Shin pads on a powered walking trainer hang on a square socket beside each lower leg. This bracket joins the socket to the leg. The datum is the knee axis, with the machine level; the leg slopes 16° forward as it goes down.

- The leg's flat side has two M8 threads: 26 mm ahead and 91 mm down, and 44 mm ahead and 154 mm down.
- The socket is a level S355 tube, 30 × 30 mm, lying from 20 to 105 mm ahead. Its axis is 205 mm down, and its side touches the bracket's outer face.
- Someone may lean on the pad with 300 N downward, about 260 mm ahead of the knee and 214 mm sideways from the bracket.
- Only 4.8 mm is available between leg and socket.
- The same bracket is to fit both legs.

Indoor use, painted, 200 a year.

The gap fixes a flat plate of 4.76 mm, so width and steel grade have to carry the load. 300 N at 214 mm to the side bends the plate out of its plane with 64 N m. Just above the socket it is 87 mm wide, which gives about 195 MPa. The load acts straight down, so without help from the leg behind it the plate carries the same moment up to the lower screw. There it is 73 mm wide, and the hole leaves 64 mm: about 265 MPa. Ordinary S235 would yield, so I use S355, which holds with about a quarter in hand and also welds well to the socket.

The plate is widest at the bottom, where its 85 mm long foot runs the length of the socket. It narrows to about 43 mm at the upper screw, where there is less to carry. The two 8.5 mm holes follow the leg's slope. They are 65 mm apart, so the forward part of the load puts about 1 kN across each screw.

It is laser-cut and needs no bend. A flat plate has no hand, so the same piece suits the other leg, with its other face against it.

CAD program (build123d, mm):

```python
"""Pad bracket. Origin on the knee axis, level."""

import math
from build123d import *

def polar(radius, angle):
    return radius * math.cos(math.radians(angle)), radius * math.sin(math.radians(angle))


T48 = 4.76
HIP_POSE, KNEE_POSE = 34, 18
SHANK_LEAN = HIP_POSE - KNEE_POSE
PAD_SCREWS = (-95, -160)
PAD_Z = -205
PAD_SOCKET = 30
PAD_SOCKET_X = (-105, -20)
X, Y, Z = (1, 0, 0), (0, 1, 0), (0, 0, 1)
CUT = Mode.SUBTRACT


def view(axis, at=0):
    """The sketch plane across an axis: (y, z) across x, (x, z) across y, (x, y) across z."""
    return {X: Plane.YZ.offset(at), Y: Plane.XZ.offset(-at), Z: Plane.XY.offset(at)}[axis]


def outline(points, plane=Plane.XY):
    """A face through the corners (a, b) or (a, b, radius)."""
    ends = []
    for before, corner, after in zip(points[-1:] + points[:-1], points, points[1:] + points[:1]):
        p, radius = Vector(corner[:2]), corner[2] if len(corner) > 2 else 0
        a, b = (Vector(before[:2]) - p).normalized(), (Vector(after[:2]) - p).normalized()
        half = math.acos(a.dot(b)) / 2
        reach, crown = radius / math.tan(half), radius / math.sin(half) - radius
        ends.append((p + a * reach, p + (a + b).normalized() * crown, p + b * reach) if radius else (p, None, p))
    edges = []
    for (start, crown, end), following in zip(ends, ends[1:] + ends[:1]):
        if crown is not None:
            edges.append(Edge.make_three_point_arc(start, crown, end))
        if (following[0] - end).length > 1e-5:
            edges.append(Edge.make_line(end, following[0]))
    return plane * Face(Wire(edges))


def prism(axis, points, start, end, mode=Mode.ADD):
    """Extrudes an outline along an axis."""
    extrude(outline(points, view(axis, start)), end - start, dir=axis, mode=mode)


def rounds(axis, spots, d, start, end, mode=Mode.ADD):
    """Extrudes circles along an axis."""
    extrude([view(axis, start) * Pos(*spot) * Face(Wire.make_circle(d / 2)) for spot in spots], end - start, dir=axis, mode=mode)


def holes(axis, spots, d, start, end):
    rounds(axis, spots, d, start, end, CUT)


(front, back), foot = PAD_SOCKET_X, PAD_Z - PAD_SOCKET / 2
with BuildPart() as part:
    prism(Y, [(front, foot, 4), (back, foot, 6), (-10, -76, 14), (-46, -76, 16), (front, PAD_Z + 20, 8)], -T48 / 2, T48 / 2)
    holes(Y, [polar(z, 90 - SHANK_LEAN) for z in PAD_SCREWS], 8.5, -T48, T48)

result = part.part
```
